Low down round each end of a 2,200 x 1,300 mm transport robot with R130 corners, a wall is needed that carries a pressure-sensitive safety edge and takes its knocks. With the vehicle's centre and the floor as datum, the wall stands between 35 and 135 mm height, meets the side walls at 728 mm from the centre, and is welded to a 4 mm floor sheet just inside its upper rim. The safety edge is screwed on from inside by M5 at 49 mm height, at 0, ±240 and ±480 mm across the end and 930 mm along each side; safety-edge cables enter through 10 mm grommet holes at that height, 835 mm along one side and 755 along the other, and a 194 x 60 mm service hatch starts at each joint, centred 96 mm up. Eighty a year are wanted.

One strip of 3 mm mild steel, about 1.93 m long when flat, makes the whole end: across the front, round both corners and back to the side walls. Its two joints then fall on straight wall, where they are easy to weld and grind flush, and no seam lies in a corner that gets hit.

All openings are laser-cut in the flat, and the corners are then rolled to R130. The service openings run out through the strip's ends, so each hatch begins exactly at the joint. They leave 31 mm of wall below for the safety edge and 9 mm above.

The M5 holes have 5.5 mm clearance, because the threads are in the safety edge. At 3 mm the wall backs the edge firmly, and the floor sheet stiffens its upper rim.

The cut edges that a hand can meet are broken by 0.3 mm before powder coating. The ends that go into the weld stay square.

The part in CadQuery (millimetres):

```python
"""End skirt."""

import math
import cadquery as cq

LENGTH, WIDTH, CORNER_R = 2200, 1300, 130
SKIRT_T = 3  # takes the knocks of the safety edge
SKIRT_Z = 35
SLOT_Z = 135
CORNER_X, CORNER_Y = LENGTH / 2 - CORNER_R, WIDTH / 2 - CORNER_R
SEAM = 1  # gap round flush panels
EDGE_BREAK = 0.3  # on the cut edges that a hand meets
HATCH_X = 825
HATCH_Z = 96
HATCH_W = 194
HATCH_H = 60
SKIRT_SEAM_X = HATCH_X - HATCH_W / 2  # welded, ground flush
EDGE_Z = 49
EDGE_GAP = (770, 820)
EDGE_CAP = 30
EDGE_END_YS = (-480, -240, 0, 240, 480)
EDGE_LEG_X = 930
EDGE_LEAD_XS, EDGE_LEAD_HOLE = (EDGE_GAP[0] - EDGE_CAP / 2, EDGE_GAP[1] + EDGE_CAP / 2), 10
CLEAR = {3: 3.4, 4: 4.5, 5: 5.5, 6: 6.6, 8: 9, 10: 11, 12: 13.5}


def on_outline(p):
    return math.hypot(max(abs(p.x) - CORNER_X, 0), max(abs(p.y) - CORNER_Y, 0)) > CORNER_R - EDGE_BREAK / 2


def is_broken(edge):
    """The edges round the outer face and its openings, and those of the foot."""
    if edge.Center().x < SKIRT_SEAM_X + SEAM:  # the welded ends stay square
        return False
    if edge.Center().z < SKIRT_Z + EDGE_BREAK:
        return True
    full_height = edge.BoundingBox().zlen > SLOT_Z - SKIRT_Z - SEAM  # where flat meets corner
    return on_outline(edge.startPoint()) and on_outline(edge.endPoint()) and not full_height


def plan(inset):
    """The body's outline, set in, at the skirt's height."""
    return (
        cq.Workplane("XY", origin=(0, 0, SKIRT_Z))
        .rect(LENGTH - 2 * inset, WIDTH - 2 * inset)
        .extrude(SLOT_Z - SKIRT_Z)
        .edges("|Z")
        .fillet(CORNER_R - inset)
    )


EDGE_END_HOLES = [(y, EDGE_Z) for y in EDGE_END_YS]

beyond = cq.Workplane("XY", origin=(SKIRT_SEAM_X, 0, 0)).box(LENGTH, 2 * WIDTH, 2 * SLOT_Z, centered=(False, True, True))
hatches = (
    cq.Workplane("XY", origin=(HATCH_X - 1, 0, HATCH_Z))
    .box(HATCH_W + 2, 2 * WIDTH, HATCH_H)
    .edges("|Y")
    .fillet(1)
)

skirt = plan(0).cut(plan(SKIRT_T)).intersect(beyond).cut(hatches)
skirt = skirt.edges().filter(is_broken).chamfer(EDGE_BREAK)

skirt = skirt.cut(
    cq.Workplane("YZ", origin=(LENGTH / 2, 0, 0)).pushPoints(EDGE_END_HOLES).circle(CLEAR[5] / 2).extrude(-SKIRT_T)
)
skirt = skirt.cut(cq.Workplane("XZ").center(EDGE_LEG_X, EDGE_Z).circle(CLEAR[5] / 2).extrude(WIDTH, both=True))
for x, depth in zip(EDGE_LEAD_XS, (-WIDTH, WIDTH)):  # the side edge's lead at +y, the end edge's at -y
    skirt = skirt.cut(cq.Workplane("XZ").center(x, EDGE_Z).circle(EDGE_LEAD_HOLE / 2).extrude(depth))

result = skirt
```
